In a sensing glove for the right hand, bend-sensor films, a circuit board and a cable clamp need one common base on the back of the hand.

Coordinates: x toward the thumb from the centre line, z toward the fingers.

- Knuckles (x, z, splay toward the thumb): index 25, 72, 9.5°; middle 2, 74, 3.5°; ring −20, 70, −3°; little −41, 64, −5°. Film tails, 6 × 6 mm, lie 24 to 30 mm behind them.
- Thumb knuckle: 55.5, 45, and 19.4 mm below the flat back of the hand, pointing 31.5° outward and rolled 27°. Its tail lies 18 to 24 mm behind it.
- Board: 56 × 26 mm, centred at 0, 23. The cable clamp starts at z 3.5.
- Cover studs, with necks 2.9 mm across and 2 mm long, at −43.3, 21.5; −33, 8; 29, 7.7; 37, 45.5.
- It is sewn to cloth.
- The rim of the cover's wing is tied down with thread to a hole 23.5 mm behind the thumb knuckle and 6.5 mm outside the thumb's axis.
- Load: light pulls from films and cable; no drive force.
- 3,000 a year.

If film tails, board and clamp could move against each other, the fine wires between them would break. One stiff plate holds them all. The loads are light, so ABS sheet is enough, and adhesive holds well on it. It is 2 mm thick to match the necks of the cover's studs.

A steel-rule die cuts outline and holes in one stroke. The front edge steps back with the knuckles and gives each finger's film a land at least 17 mm wide.

The thumb's film leaves at another angle, so a wing 20 mm wide is bent down by 27°. It is bent hot over a form with a 4 mm inside radius. A 3.5 mm slot on each side frees the wing from the flat ears next to it, which carry cover studs.

All 24 holes are 3 mm; four take the studs and ten the stitches to the cloth, two of these at the rear of the wing. The outer front hole in the wing takes the thread from the cover's rim. The other nine stay empty: they hold cords on the plate of the powered left glove, which has the same pattern. Corners are rounded to 1.2 mm so they do not cut the cloth.

CAD program (CadQuery, mm):

```python
"""Sensor plate. Carries the sensor board, the lead's clamp and the tails of the bend sensors, so that none moves against another.
Its Y is the brief's z, and its Z points out of the back of the hand, from the plate's underside. It is drawn for a left hand, with X toward the thumb,
and mirrored at the end: in the result the thumb lies toward -X. In DIGITS and BACK, y runs toward the palm"""

import math
import cadquery as cq

DIGITS = {
    "thumb": ((55.5, 9, 45), 31.5, 27, (32, 28), (0, 0)),
    "index": ((25, 0, 72), 9.5, 0, (43, 25, 23), (0, 0, 0)),
    "middle": ((2, 0, 74), 3.5, 0, (47, 29, 24), (0, 0, 0)),
    "ring": ((-20, 0, 70), -3, 0, (44, 27, 24), (70, 85, 0)),
    "little": ((-41, 0, 64), -5, 0, (35, 20, 21), (70, 70, 0)),
}
FINGERS = list(DIGITS)[1:]
BACK = -10.4  # y of the flat back of the hand
ROOT = {"thumb": 16, **dict.fromkeys(FINGERS, 22)}  # with FLANGE added, how far the plate's edge lies behind a knuckle
FLANGE = 2
STAY_HOLES = (6.5, 5.5)
PLATE_T, PLATE_BEND, PLATE_HOLE, PLATE_CORNER = 2, 4, 3, 1.2
PLATE_LAND, PLATE_FLANK = 8.5, 11.1  # half width of the land for a finger's film, between the fingers and beside the little one
PLATE_REAR = [(-48.5, 20), (-37, 3), (34, 3)]
WING_PLATE, WING_SLIT = (20, 11.1), 3.5  # width along the thumb, reach beyond the thumb's axis; the gap to the ear on each side of it
PLATE_EARS = (17, 5, 13.5)  # how far the rear and the front ear reach out beside the wing, and the front one along the thumb
STITCH_HOLES = [(-38, 15), (-22, 8), (18, 8), (20, 29), (-27, 22), (-28.5, 29), (-9, 34), (11, 36)]
STUDS = [(-43.3, 21.5), (-33, 8), (29, 7.7), (37, 45.5)]


def corner(bend, radius):
    """What a rounded bend takes from each of its legs."""
    return radius * math.tan(math.radians(abs(bend)) / 2)


def on_back(digit, x, s):
    """The (x, z) of a point that lies x beside a left digit's axis and s beyond its knuckle."""
    knuckle, turn = DIGITS[digit][:2]
    point = (cq.Location(knuckle, (0, turn, 0)) * cq.Location((x, 0, s))).toTuple()[0]
    return point[0], point[2]


WING_ANGLE = DIGITS["thumb"][2]
WING_SLOPE = math.radians(WING_ANGLE)
CREASE_X = (-BACK + (BACK - DIGITS["thumb"][0][1]) * math.cos(WING_SLOPE)) / math.sin(WING_SLOPE)  # where wing and back meet, beside the thumb's axis
CREASE = cq.Location((*on_back("thumb", CREASE_X - corner(WING_ANGLE, PLATE_BEND), -ROOT["thumb"] - FLANGE), 0), (0, 0, -DIGITS["thumb"][1]))
WING_ALLOWANCE = WING_SLOPE * (PLATE_BEND + PLATE_T / 2)
WING_AXIS = (DIGITS["thumb"][0][1] - BACK) * math.sin(WING_SLOPE) - CREASE_X * math.cos(WING_SLOPE) - corner(WING_ANGLE, PLATE_BEND)


def by_crease(x, y):
    """The plate's (x, y) of a point given from the crease."""
    return (CREASE * cq.Location((x, y, 0))).toTuple()[0][:2]


def plate_outline():
    """The plate before its wing is bent, with a land for each finger's film, and an ear on each side of the wing for the cover's studs."""
    (width, reach), axis, (rear, front, ahead) = WING_PLATE, WING_ALLOWANCE + WING_AXIS, PLATE_EARS
    wing = [by_crease(x, y) for x, y in ((rear, -width - WING_SLIT), (-3, -width - WING_SLIT), (-3, -width), (axis + reach, -width),
                                         (axis + reach, 0), (-3, 0), (-3, WING_SLIT), (front, WING_SLIT), (front, ahead))]
    ear = on_back("index", PLATE_LAND + 1, -ROOT["index"] + 4)
    return [*PLATE_REAR, *wing, ear, *(on_back(digit, side * (PLATE_FLANK if (digit, side) == ("little", -1) else PLATE_LAND), -ROOT[digit] - FLANGE) for digit in FINGERS for side in (1, -1))]


def plate_holes():
    """For the stitches and the cover's studs, then four in the wing and one on each side of each finger's film.
    Of these last twelve the wing's rear two take stitches too, and its outer front one the thread from the cover's rim; nine stay empty."""
    beside, behind = STAY_HOLES
    wing = [by_crease(WING_ALLOWANCE + WING_AXIS + side * beside, y) for side in (1, -1) for y in (-behind, behind - WING_PLATE[0])]
    return [*STITCH_HOLES, *STUDS, *wing, *(on_back(digit, side * beside, -ROOT[digit] - FLANGE - behind) for digit in FINGERS for side in (1, -1))]


def plate_flat():
    return (
        cq.Workplane("XY")
        .polyline(plate_outline())
        .close()
        .extrude(PLATE_T)
        .edges("|Z")
        .fillet(PLATE_CORNER)
        .faces(">Z")
        .workplane(origin=(0, 0, 0))
        .pushPoints(plate_holes())
        .hole(PLATE_HOLE)
    )


def make_load_plate():
    """The plate as for a left hand: the flat sheet with its wing bent down"""
    flat, width = plate_flat(), WING_PLATE[0]
    beyond_crease, beyond_bend = (
        cq.Workplane(cq.Plane(CREASE * cq.Location((x, -width / 2, 0)))).box(100, width + 2, 4 * PLATE_T)
        for x in (50, 50 + WING_ALLOWANCE)
    )
    bend = (
        cq.Workplane("YZ")
        .moveTo(-width / 2, PLATE_T / 2)
        .rect(width, PLATE_T)
        .revolve(WING_ANGLE, (0, -PLATE_BEND), (1, -PLATE_BEND))
    )
    bent = CREASE * cq.Location((0, 0, -PLATE_BEND), (0, WING_ANGLE, 0)) * cq.Location((-WING_ALLOWANCE, 0, PLATE_BEND)) * CREASE.inverse
    wing = flat.intersect(beyond_bend)
    return (
        flat.cut(beyond_crease)
        .union(cq.Workplane(obj=bend.val().moved(CREASE)))
        .union(cq.Workplane(obj=wing.val().moved(bent)))
    )


result = make_load_plate().mirror("YZ")
```
